Carries a scanner's slow axis and separates its dark chamber from the ventilated bay below. x from the centre line, y from the body's front, mm.
- Two 400 long rails on top: x −122 and 316, middle y 299, M3 every 40.
- Stops, M4: x −122, y 91.5 and 506.5.
- Screw mounts below, M5: x −92 and −78, y 91 and 445. A nut block 26 wide reaches through at x −85, sweeping y 110 to 408.
- Legs below, M8: x ±285, y 125 and 530. Posts above, M8: x −55 and 301, y 70 and 560.
- Cover lugs, M4: x ±330, y 68. Cable chain, M3: x −335, y 344 and 352. Sensor, M3: x −143, y 490 and 497.
- Cables pass at (−323, 414) and (−143, 544).
- Room: x ±373, y 47 to 671; at y 89 to 95 only x ±350.
- Load 30 kg; 250 yearly.

The rails must lie in one plane, and their screws, the posts and the lead screw's mounts must agree in position. One plate of 6061-T6, milled and drilled, does that; black anodising keeps stray light down. It is 10 mm thick. The moving bridge, about 65 N, would bend it by roughly 0.08 mm if it acted midway between the legs.

The plate measures 740 x 566 mm, with a nose 696 mm wide reaching forward to y 52. The nose is narrower so that it passes between the flanges at ±350. A closed slot, 30 x 316 mm, lets the nut block through with 2 mm at each side and 9 mm at each end. Its 9 mm corner radii begin just where the block stops.

Rails, sensor and chain get blind M3 threads. Screws for the legs are countersunk flush. Two 24 mm holes pass the cables; apart from them and the slot, the plate is closed to light and cooling air.

CAD program (CadQuery, mm):

```python
"""Base plate."""

import cadquery as cq

PITCH = {3: 0.5, 4: 0.7}  # metric coarse threads
CLEAR = {5: 5.5, 8: 9}  # their clearance holes
SINK = 2.24  # countersunk head over thread diameter, ISO 10642


def grid(xs, ys):
    return [(x, y) for x in xs for y in ys]


def about(middle, half):
    return middle - half, middle + half


def row(middle, pitch, count):
    return [middle + pitch * (k - (count - 1) / 2) for k in range(count)]


BED_X, BED_Y = 123, 299
FASCIA_X = 330
FASCIA_LUG_Y = 68
LEGS, POSTS = grid(about(0, 285), (125, 530)), grid(about(BED_X, 178), (70, 560))
PLATE_T = 10
PLATE_R = 8
PLATE_THREAD = 9
BASE_X, BASE_Y, BASE_NOSE = about(0, 370), (102, 668), (about(0, 348), (52, 120))  # the plate parts the scan chamber from the ventilated bay
RAIL_L = 320
RAIL_PITCH = 40
RAIL_HOLES = 8
BUFFER_D = 15
BUFFER = (RAIL_L + BUFFER_D) / 2
Y_SPREAD = RAIL_PITCH  # the rail beside the lead screw has two carriages, this far from the middle
RAIL_X = (-122, 316)
SENSOR_OFF = 21
SENSOR_SCREWS = (0, 7)
SCREW_X = -85
NUT_Y = -40
SLOT_W, SLOT_L = 30, 316
MOUNT_SCREW = 7
MOTOR_Y, BEARING_Y = BED_Y + NUT_Y + 186, BED_Y + NUT_Y - 168  # middles of the two mounts
Y_SENSOR_AT = (RAIL_X[0] - SENSOR_OFF, BED_Y + Y_SPREAD + 158)
Y_CHAIN_X = -335
CHAIN_MOUTH = 40
CHAIN_SCREWS = (-5, -13)
CABLE_HOLES, CABLE_HOLE_D = [(Y_CHAIN_X + 12, BED_Y + 115), (Y_SENSOR_AT[0], Y_SENSOR_AT[1] + 47)], 24

RAILS = grid(RAIL_X, row(BED_Y, RAIL_PITCH, RAIL_HOLES + 2))
SENSOR = grid(Y_SENSOR_AT[:1], [Y_SENSOR_AT[1] - s for s in SENSOR_SCREWS])
CHAIN = grid((Y_CHAIN_X,), [BED_Y + CHAIN_MOUTH - s for s in CHAIN_SCREWS])
BUFFERS = grid(RAIL_X[:1], about(BED_Y, BUFFER + Y_SPREAD))
FASCIA = grid(about(0, FASCIA_X), (FASCIA_LUG_Y,))
MOUNTS = grid(about(SCREW_X, MOUNT_SCREW), (MOTOR_Y, BEARING_Y))


def panel(xs, ys):
    """A rectangular plate between the given edges, its top at z = 0."""
    return (
        cq.Workplane("XY")
        .moveTo(sum(xs) / 2, sum(ys) / 2)
        .rect(xs[1] - xs[0], ys[1] - ys[0])
        .extrude(-PLATE_T)
    )


def blind_tap(body, points, d, depth):
    """Threaded holes, with the tap drill running two pitches deeper."""
    return (
        body.pushPoints(points)
        .hole(d, depth)
        .pushPoints(points)
        .hole(d - PITCH[d], depth + 2 * PITCH[d])
    )


slot = (
    panel(about(SCREW_X, SLOT_W / 2), about(BED_Y + NUT_Y, SLOT_L / 2))
    .edges("|Z")
    .fillet(PLATE_R + 1)
)

plate = (
    panel(BASE_X, BASE_Y)
    .union(panel(*BASE_NOSE))
    .edges("|Z")
    .fillet(PLATE_R)
    .cut(slot)
    .pushPoints(CABLE_HOLES)
    .hole(CABLE_HOLE_D)
)

plate = blind_tap(plate, RAILS, 3, 6)
plate = blind_tap(plate, SENSOR, 3, 6)
plate = blind_tap(plate, CHAIN, 3, 6.5)
plate = blind_tap(plate, FASCIA, 4, PLATE_THREAD)

plate = (
    plate.pushPoints(BUFFERS)
    .hole(4)
    .pushPoints(MOUNTS)
    .hole(CLEAR[5])
    .pushPoints(LEGS)
    .cskHole(CLEAR[8], 8 * SINK, 90)
    .pushPoints(POSTS)
    .hole(CLEAR[8])
)

result = plate
```
